Please design the large wheel of a gear motor's first stage. It takes the drive from the motor pinion to the lower shaft. Datum: the rear face of that shaft's bearing, distances rearward in mm.

- Bearing inner ring at 0; the wheel stops against it.
- Bearing plate: a 29 mm hole round the shaft from 0 to 3, solid outside it.
- Shaft: 14.02 diameter, 5 x 5 x 16 key from 3 to 19, circlip at 21.
- Pinion, 44 above: 22 teeth, module 1, 15° left-hand helix, 20° pressure angle, profile shift +0.3, teeth thinned by 0.08, case-hardened, from 8 to 22.
- Case floor: 36 below the shaft.

The pinion turns at 1,380 rpm with 2.6 N m, and twice that at starting. Backlash should be 0.16. The wheel dips in oil. Annual quantity is 5,000.

The centre distance settles the tooth count: 2 x 44 x cos 15° = 85 teeth of module 1 for the pair, less 22, leaves 63. The helix is right-hand to match the pinion. A profile shift of -0.3 cancels the pinion's, and thinning the teeth by 0.08 mm completes the backlash.

The tooth force is 2.6 N m / 11.4 mm = 228 N. Contact pressure is about 190 x 2.4 x √(228 / (12 x 22.8) x 3.86/2.86) = 480 MPa, and 680 MPa at starting. Tempered C45 stands about 600, so the wheel is 16MnCr5, hobbed, shaved and case-hardened, with a ground bore.

The teeth are 12 mm wide and lie within the pinion's 14 mm, so small errors along the shaft cost no contact. They stand 6 mm behind the plate. A 25 mm hub reaches forward from them through the plate's hole to the bearing, 2 mm clear all round. That leaves only 2.9 mm of steel over the keyway's corners.

CAD program (build123d, mm):

```python
"""First wheel. z runs rearward from the front of the teeth, 9 mm behind the bearing's rear face.

Stations (_X, and x, start and end below) count from the case's front foot holes; the bearing's rear face is at 99.
"""

import math
from collections import namedtuple
from build123d import *

KEYS = {4: (2.5, 1.8), 5: (3, 2.3), 6: (3.5, 2.8)}  # DIN 6885: depth in shaft and in hub
KEY_PLAY = 0.06  # hub keyways D10
LEDGE_X = 94
PLATE_T = 8
PLATE_LIP = 3
HELIX, PRESSURE, BACKLASH = 15, 20, 0.08  # each gear's teeth are thinned by the backlash
Gear = namedtuple("Gear", "module teeth shift hand x width")
FIRST_WHEEL = Gear(1, 63, -0.3, 1, 108, 12)
SEAT_X = LEDGE_X + PLATE_T - PLATE_LIP  # the rear bearings end here
Hub = namedtuple("Hub", "bore key d start end")
FIRST_HUB = Hub(14, 5, 25, SEAT_X, FIRST_WHEEL.x + FIRST_WHEEL.width)
HUB_FILLET = 1


def tan(degrees):
    return math.tan(math.radians(degrees))


def polar(radius, degrees):
    return radius * math.cos(math.radians(degrees)), radius * math.sin(math.radians(degrees))


def outline(corners):
    """A face through (u, v) or (u, v, radius)."""
    points = [corner[:2] for corner in corners]
    clockwise = sum(a[0] * b[1] - a[1] * b[0] for a, b in zip(points, points[1:] + points[:1])) < 0
    with BuildSketch() as face:
        Polygon(*points[::-1 if clockwise else 1], align=None)
        for u, v, *radius in corners:
            if radius:
                fillet(face.vertices().sort_by_distance((u, v, 0))[0], *radius)
    return face.sketch


def oblong(u0, u1, v0, v1, *radius):
    return [(u0, v0, *radius), (u1, v0, *radius), (u1, v1, *radius), (u0, v1, *radius)]


def turned(profile):
    """A solid of revolution about z through (r, z) or (r, z, radius)."""
    with BuildPart() as solid:
        with BuildSketch(Plane.XZ):
            add(outline(profile))
        revolve(axis=Axis.Z)
    return solid.part


def tube(bore, outside, start, end):
    return turned(oblong(bore / 2, outside / 2, start, end))


def pitch_radius(gear):
    return gear.module * gear.teeth / 2 / math.cos(math.radians(HELIX))


def tip_radius(gear):
    return pitch_radius(gear) + gear.module * (1 + gear.shift)


def twist(gear, length):
    return math.degrees(gear.hand * length * tan(HELIX) / pitch_radius(gear))


def toothed(gear):
    """Helical involute teeth from z = 0, where one of them points along x."""
    pitch, tip, step = pitch_radius(gear), tip_radius(gear), 360 / gear.teeth
    root, transverse = tip - 2.25 * gear.module, math.atan(tan(PRESSURE) / math.cos(math.radians(HELIX)))
    base = pitch * math.cos(transverse)
    at_base = (math.pi / 2 + 2 * gear.shift * tan(PRESSURE)) / gear.teeth - BACKLASH / 2 / pitch + math.tan(transverse) - transverse

    def half_tooth(radius):
        roll = math.acos(min(base / radius, 1))
        return math.degrees(at_base - math.tan(roll) + roll + (0.2 * gear.module / root if radius == root else 0))

    radii = [root, *[root + share * (tip - root) for share in (0.12, 0.3, 0.5, 0.75)], tip]
    with BuildSketch() as section:
        with BuildLine():
            for middle in (i * step for i in range(gear.teeth)):
                rising, falling = ([polar(r, middle + side * half_tooth(r)) for r in radii] for side in (-1, 1))
                Spline(*rising)
                RadiusArc(rising[-1], falling[-1], -tip)
                Spline(*falling)
                RadiusArc(falling[0], polar(root, middle + step - half_tooth(root)), -root)
        make_face()
    return Solid.extrude_linear_with_rotation(section.face(), (0, 0, 0), (0, 0, gear.width), twist(gear, gear.width))


gear = FIRST_WHEEL
hub = FIRST_HUB

with BuildPart() as wheel:
    add(toothed(gear))
    if hub.d:
        add(tube(0, hub.d, hub.start - gear.x, hub.end - gear.x))
        fillet([e for e in wheel.edges().filter_by(GeomType.CIRCLE) if e.is_closed and -1 < e.center().Z < gear.width + 1], HUB_FILLET)
    Hole(hub.bore / 2, 2 * (hub.end - hub.start))
    Box(hub.bore / 2 + KEYS[hub.key][1], hub.key + KEY_PLAY, 4 * (hub.end - hub.start), align=(Align.MIN, Align.CENTER, Align.CENTER), mode=Mode.SUBTRACT)

result = wheel.part
```
